- Seven IEC 60320 C13 outlets for one phase of a rack power unit, 230 V, 10 A each.
- Datum: first outlet's centre, front of a 1.5 mm metal cover; mm.
- Outlets at x = 0, 27, 54, 81, 116, 143, 170; earth pin toward -x. Cover openings 25.2 × 32.4, two corners cut.
- M3 screws come through the cover at x = 13.5 and 156.5, y = ±20.5.
- Contacts stand on copper rails whose face is 26.5 behind the datum. Each is 5.3 thick across its pin, and has a lip 2.9 above the rail that must be stopped when a plug is pulled.
- An insulating back lies in the rails' plane. It takes 2.9 tapping screws in line with the M3s, and has 0.8 deep grooves at y = ±3.5, x = -12.5 to 183.5, for keeping earth apart from line and neutral.
- The next outlet's flange starts at x = 177.3, and is cut out like the cover round the last C13, whose cup may reach into it. Inside width 55.
- Plug push 50 N, pull up to 50 N. Flame-retardant; -5 to 45 °C.
- 15,000 a year.

Seven outlets in one shot make 105,000 outlets a year from 15,000 mouldings, and four screws hold all seven. PC V0 gives the flame rating and toughness. It is moulded in a two-plate tool with half a degree of draft or more and no slides.

Each outlet is a cup, 1 mm proud of the cover, with the standard's 23 × 15.8 boss inside a moat for the plug's shroud. The boss's two cut corners admit the plug one way only. Pin slots are funnelled.

The boss is hollow, with 1.2 mm webs between the three contacts. The cup's floor ends 3 mm above the rails, so a contact's lip rises about 0.1 mm and stops.

Below the cups, two fins run the whole length in line with the webs and reach 0.7 mm into the back's grooves. They keep earth apart from line and neutral.

Behind each M3 boss, with its brass insert, a post runs on to the back. It is cored from both ends to keep the walls even.

The model, in FreeCAD:

```python
"""C13 gang. The gang of seven C13, or the single C19 that ends a bank."""

import math

import FreeCAD as App
import Part
from FreeCAD import Vector

SHEET = 1.5
M3 = 3
NOSE = {"C13": (15.8, 23), "C19": (20, 28)}
PINS = {"C13": [(2, 7), (2, -7), (-2, 0)], "C19": [(4, 6.5), (4, -6.5), (-4, 0)]}
BLADE = {"C13": (4, 2), "C19": (2, 6)}
NOSE_H = 23  # deep enough for a C19's plug; a C13's needs 18
NOSE_CUT, NOSE_R, MOAT = 4.7, {"C13": 2, "C19": 4}, 2.75
PITCH, MID_GAP = 27, 8
OUTLET_X = {"C13": [i * PITCH + MID_GAP * (i > 3) for i in range(7)], "C19": [7 * PITCH + MID_GAP + 2.5]}
DRAFT, WALL, WEB, PLATE, PROUD = 0.5, 1.5, 1.2, 2, 1  # mouldings
WINDOW = MOAT + WALL + 0.45  # from a boss to the edge of its window in the cover
FLANGE_W, FLANGE_Z, SCREW_Y = 50, -SHEET - PLATE, 20.5
BANK_START, C19_X = -14, OUTLET_X["C19"][0]
FLANGES = {"C13": (BANK_START, C19_X - 22.5), "C19": (C19_X - 22.2, C19_X + 16.5)}
BANK_SCREWS = {kind: [(x, y) for x in xs for y in (-SCREW_Y, SCREW_Y)]
               for kind, xs in (("C13", (PITCH / 2, OUTLET_X["C13"][-1] - PITCH / 2)), ("C19", (C19_X - 15.5,)))}
INSERT_D, INSERT_H = 4, 5
POST_D, PILOT_D, PILOT_H = 6.3, 2.4, 8.5  # for tapping screws of 2.9
WELL_Z = PROUD - NOSE_H
CUP_Z = WELL_Z - WALL
FIN_T, FIN_X, FIN_Y = WEB + 0.35, (BANK_START + WALL, C19_X - 16), PINS["C13"][0][1] / 2  # fins reach into the back, and part earth from line and neutral
FINS = {"C13": ((FIN_X[1] - FIN_X[0], FIN_T), [(sum(FIN_X) / 2, y) for y in (-FIN_Y, FIN_Y)]), "C19": ((FIN_T, 17), [(C19_X, 0)])}
STOP_Y = 5.5  # web over the lip of a C19's earth contact
RAIL_Z = CUP_Z - 3
RAIL_T = 0.8


def wire(outline, z, inset=0):
    """The wire of an outline at height z. An outline is the centres of its corner arcs, counterclockwise, and their radius."""
    centres, radius = outline
    arcs = []
    for i, (x, y) in enumerate(centres):
        x0, y0 = centres[i - 1]
        x1, y1 = centres[(i + 1) % len(centres)]
        start = math.degrees(math.atan2(y - y0, x - x0)) - 90
        end = math.degrees(math.atan2(y1 - y, x1 - x)) - 90
        arcs.append(Part.makeCircle(radius - inset, Vector(x, y, z), Vector(0, 0, 1), start, start + (end - start) % 360))
    edges = []
    for arc, following in zip(arcs, arcs[1:] + arcs[:1]):
        edges += [arc, Part.makeLine(arc.Vertexes[-1].Point, following.Vertexes[0].Point)]
    return Part.Wire(edges)


def drafted(outline, z0, z1, angle=DRAFT, radius=0):
    """A prism that has the outline at z0 and narrows toward z1, where its edges may be rounded."""
    inset = abs(z1 - z0) * math.tan(math.radians(angle))
    prism = Part.makeLoft([wire(outline, z0), wire(outline, z1, inset)], True, True)
    if radius:
        rim = [e for e in prism.Edges if all(abs(v.Z - z1) < 1e-5 for v in e.Vertexes)]
        prism = prism.makeFillet(radius, rim)
    return prism


def placed(solid, points):
    """Copies of a solid at the points."""
    return [solid.translated(Vector(x, y, 0)) for x, y in points]


def oblong(length, width, radius):
    x, y = length / 2 - radius, width / 2 - radius
    return [(x, -y), (x, y), (-x, y), (-x, -y)], radius


def disc(diameter, z0, z1, angle=DRAFT):
    """A round prism that has the diameter at z0 and narrows toward z1."""
    height = abs(z1 - z0)
    end_radius = diameter / 2 - height * math.tan(math.radians(angle))
    return Part.makeCone(diameter / 2, end_radius, height, Vector(0, 0, z0), Vector(0, 0, z1 - z0))


def nose(kind, grow=0):
    """Outline of an outlet's boss, with the earth toward -x."""
    radius = NOSE_R[kind]
    x, y = NOSE[kind][0] / 2 - radius, NOSE[kind][1] / 2 - radius
    if kind == "C13":
        cut = NOSE_CUT - (2 - math.sqrt(2)) * radius  # between the centres of the arcs
        earth = [(cut - x, y), (-x, y - cut), (-x, cut - y), (cut - x, -y)]
    else:
        earth = [(-x, y), (-x, -y)]
    return [(x, -y), (x, y), *earth], radius + grow


def chambers(kind):
    """The contact chambers behind an outlet's face."""
    length, width = NOSE[kind]
    top = PROUD - PLATE
    web = drafted(oblong(length, WEB, 0.5), CUP_Z, top, -DRAFT)  # thickens toward the face
    if kind == "C13":
        webs = placed(web, [(0, -FIN_Y), (0, FIN_Y)])
    else:
        webs = [drafted(oblong(WEB, width, 0.5), CUP_Z, top, -DRAFT)]
        webs += placed(web, [(length / 2, 0), (-length / 2, -STOP_Y), (-length / 2, STOP_Y)])
    return drafted(nose(kind, -WALL), CUP_Z, top).cut(webs)


def outlets(kind):
    return [(x, 0) for x in OUTLET_X[kind]]


def outlet(kind):
    """One outlet: a cup whose rim passes the cover, and a hollow boss in it."""
    rim = MOAT + WALL + 0.15
    slot = drafted(oblong(BLADE[kind][0] + 0.8, BLADE[kind][1] + 0.8, 0.5), PROUD, PROUD - PLATE, 6)
    return (
        drafted(nose(kind, rim), FLANGE_Z, CUP_Z)
        .fuse(drafted(nose(kind, rim), FLANGE_Z, PROUD, 1))
        .cut(drafted(nose(kind, MOAT + 0.15), PROUD, WELL_Z, radius=0.5))  # moat for the plug's shroud
        .fuse(drafted(nose(kind), WELL_Z, PROUD, radius=0.5))
        .cut(chambers(kind))
        .cut(placed(slot, PINS[kind]))  # funnelled pin slots
        .removeSplitter()
    )


def flange(start, end, screws):
    """The plate that lies behind the cover, with bosses for heat-set inserts"""
    return (
        drafted(oblong(end - start, FLANGE_W, 3), FLANGE_Z, -SHEET, 1)
        .translated(Vector((start + end) / 2, 0, 0))
        .fuse(placed(disc(2 * INSERT_D, FLANGE_Z, -SHEET - INSERT_H - 1 - WALL), screws))
        .cut(placed(disc(INSERT_D + 0.04, -SHEET, -SHEET - INSERT_H - 1, 0.6), screws))
    )


kind = "C13"
screws = BANK_SCREWS[kind]

body = flange(*FLANGES[kind], screws)

# posts for the back, cored from both ends
body = (
    body.fuse(placed(disc(POST_D + 0.4, -SHEET - INSERT_H - 1, RAIL_Z), screws))
    .cut(placed(disc(M3, -SHEET - INSERT_H - 1, RAIL_Z + PILOT_H + WALL), screws))
    .cut(placed(disc(PILOT_D, RAIL_Z, RAIL_Z + PILOT_H), screws))
)

fin_size, fin_places = FINS[kind]
body = body.fuse(placed(drafted(oblong(*fin_size, 0.5), FLANGE_Z, RAIL_Z - RAIL_T + 0.1), fin_places))
room = Part.Face(wire(nose(kind, MOAT + WALL / 2), 0)).extrude(Vector(0, 0, CUP_Z))
body = body.cut(placed(room, outlets(kind)))
if kind == "C19":  # its ears reach round the last C13
    body = body.cut(placed(drafted(nose("C13", WINDOW), -SHEET, FLANGE_Z, 1), outlets("C13")[-1:]))
body = body.fuse(placed(outlet(kind), outlets(kind)))

result = body.removeSplitter()
Part.show(result)
```
